The pan gearmotor of a water cannon has to be held beside a fixed gear wheel so that a fitter can set the backlash to 0.16 mm with the wheel already in place. The gearhead is 36 mm across, with a 22 mm boss 2 mm high and four M3 threads on a 28 mm circle at 45°; its shaft stands 55 mm behind the wheel's axis. Three spacers, 10 mm across with M5 screws, offer one level seat at (-28, 46.5), (-23, 70) and (24, 70), measured right and back from that axis. The wheel is 90 mm across its teeth and turns 6.5 mm above the seat, and a pin under it sweeps a circle 72 mm across. The pinion on the gearhead's shaft is 24 mm across its teeth, which begin 5.5 mm above the seat. The teeth push with up to 270 N. It works indoors, and we need 1,500 a year.

The room under the two gears decides the thickness. 3 mm of plate and the 1.65 mm head of an M3 button screw make 4.7 mm, which leaves 1.8 mm below the wheel's teeth, but only 0.8 mm below the pinion's, which pass over the inner edges of the heads. In so thin a plate, steel gives the stiffness to hold the shaft upright against 270 N.

The three screw holes are 6.4 mm for M5, so the drive slides 0.7 mm any way before it is clamped. All three lie outside the 90 mm wheel, where a key reaches them from above. The front edge runs 38.5 mm from the axis and clears the sweeping pin by 2.5 mm.

A 22.2 mm hole centres the gearhead by its boss. Only 1.2 mm of metal is left between this hole and each M3 hole, too little for the laser in 3 mm sheet, so those four are drilled in a jig. The outline is laser cut, and the plate is tumbled and zinc plated.

CAD program (CadQuery, mm):

```python
"""Pan motor plate."""

import cadquery as cq

CLEAR = {2: 2.3, 2.5: 2.9, 3: 3.4, 4: 4.5, 5: 5.5}
PLATE = 3.04
MODULE = 1
WHEEL_TEETH = 88
PINION_TEETH = 22
CENTRES = MODULE * (WHEEL_TEETH + PINION_TEETH) / 2
GEARHEAD_PCD = 28
GEARHEAD_BOSS = 22
MOUNT_OUTLINE, MOUNT_R = [(-38, 38.5), (16, 38.5), (37, 78), (-31, 78)], 6  # pan motor plate
MOUNT_SCREWS = [(-28, 46.5), (-23, 70), (24, 70)]
MOUNT_HOLE = 6.4


def make_pan_motor_plate():
    """Stands on three spacers, and lifts the gearhead to just under the wheel."""
    return (
        cq.Workplane("XY")
        .polyline(MOUNT_OUTLINE)
        .close()
        .extrude(PLATE)
        .edges("|Z")
        .fillet(MOUNT_R)
        .faces(">Z")
        .workplane(origin=(0, 0, PLATE))
        .pushPoints(MOUNT_SCREWS)
        .hole(MOUNT_HOLE)
        .pushPoints([(0, CENTRES)])
        .hole(GEARHEAD_BOSS + 0.2)
        .center(0, CENTRES)
        .polarArray(GEARHEAD_PCD / 2, 45, 360, 4)
        .hole(CLEAR[3])
    )


result = make_pan_motor_plate()
```
